Two of a small drone's four rotors turn clockwise seen from above, each with two free-swinging blades. Design that blade.

Datum: the pivot axis at the motor's flat top, 4.8 mm from the shaft.
- The pivot is a screw with a shoulder 2.6 mm across and 3.3 high, under a head 3.6 across and 1.1 high. The blade must swing freely on it.
- The second blade pivots 9.6 mm away, and both must fold side by side.
- Lift per blade: 0.23 N at 9,400 rpm and 0.38 N at 12,000 rpm, the top speed.
- A fixed guard stands 55 mm from the shaft. Keep 3 mm clear of it.
- Beginners fly it, so it will hit walls and fingers.
- Yearly need: 800,000.

Impacts decide the material: PA6 bends where a stiffer plastic would chip. It is moulded, with a parting that follows the twist.

The blade reaches 46.5 mm from its pivot, 51.3 mm from the shaft, and so keeps over 3 mm from the guard. Seen from above it is widest near mid-span, 13.3 mm. Pitch falls from 22° to 14° at the tip, where the air arrives faster. Thickness runs from 1.5 mm to 0.85 mm, and the edges are 0.55 mm blunt, which fills well and is kinder to fingers.

At 12,000 rpm a blade of about 0.54 g pulls 0.00054 × 0.0257 × 1,257² = 22 N. On about 4.6 mm² at the neck, where the blade leaves the root, that is 5 MPa, plus bending.

The root is 5.6 mm across, which leaves 4 mm between two roots. Its hole is 2.8 mm, and a recess sinks the screw's head. The clamped height is 3.1 mm on a 3.3 mm shoulder, which leaves 0.2 mm to swing freely.

The model, in FreeCAD:

```python
"""Blade CW."""

import math
import FreeCAD as App
import Part
from FreeCAD import Vector

CORE_DRAFT = 0.7
PLAY = 0.1
ROOT_D = 5.6
ROOT_H = 4.7
SHOULDER_D = 2.6
SHOULDER_H = 3.3
BLADE_HEAD_D = 3.6
BLADE_ROWS = [  # radius, leading edge, trailing edge, pitch angle, height, thickness
    (1.4, 1.6, -1.6, 20, 2.5, 1.5), (4.5, 2.7, -2.6, 22, 2.6, 1.4), (9, 4.9, -5.0, 22, 2.8, 1.25), (15, 6.2, -6.6, 22, 3.0, 1.15), (22, 6.4, -6.9, 20, 3.1, 1.05),
    (29, 6.1, -6.5, 18, 3.2, 1.0), (36, 5.4, -5.6, 16, 3.3, 0.95), (42, 4.4, -4.3, 15, 3.4, 0.9), (46.5, 3.1, -2.7, 14, 3.5, 0.85)]
BLADE_EDGE = 0.55


def tan(degrees):
    return math.tan(math.radians(degrees))


def cone(at, d_root, d_tip, root, tip):
    base, axis = Vector(at[0], at[1], root), Vector(0, 0, tip - root)
    if d_root == d_tip:
        return Part.makeCylinder(d_tip / 2, abs(tip - root), base, axis)
    return Part.makeCone(d_root / 2, d_tip / 2, abs(tip - root), base, axis)


def posts(places, d, root, tip, draft=CORE_DRAFT):
    """Bosses or cored holes along z: d across at the tip, wider toward the root."""
    return [cone(at, d + 2 * abs(tip - root) * tan(draft), d, root, tip) for at in places]


def spline(points):
    curve = Part.BSplineCurve()
    curve.interpolate(points)
    return curve.toShape()


def blade_section(x, lead, trail, pitch, height, thickness):
    """A cambered section with blunt edges; +y leads."""
    def chord(f, up):
        y = trail + f * (lead - trail)
        return Vector(x, y, height + y * tan(pitch) + up)

    camber, land = 0.025 * (lead - trail), BLADE_EDGE / 2
    top = spline([chord(0, land), chord(0.3, 0.8 * camber + 0.42 * thickness), chord(0.65, camber + thickness / 2), chord(1, land)])
    low = spline([chord(1, -land), chord(0.65, camber - thickness / 2), chord(0.3, 0.8 * camber - 0.42 * thickness), chord(0, -land)])
    return Part.Wire([top, Part.makeLine(chord(1, land), chord(1, -land)), low, Part.makeLine(chord(0, -land), chord(0, land))])


def make_blade_ccw():
    part = cone((0, 0), ROOT_D, ROOT_D - 0.15, PLAY, ROOT_H)
    blade = Part.makeLoft([blade_section(*row) for row in BLADE_ROWS], True, False, False, 8)
    part = part.fuse(blade).removeSplitter()
    for hole in posts([(0, 0)], BLADE_HEAD_D + 0.3, ROOT_H, SHOULDER_H - PLAY):
        part = part.cut(hole)
    for hole in posts([(0, 0)], SHOULDER_D + 2 * PLAY, 0, ROOT_H, 0):
        part = part.cut(hole)
    return part.removeSplitter()


result = make_blade_ccw().mirror(Vector(0, 0, 0), Vector(0, 1, 0))
Part.show(result)
```
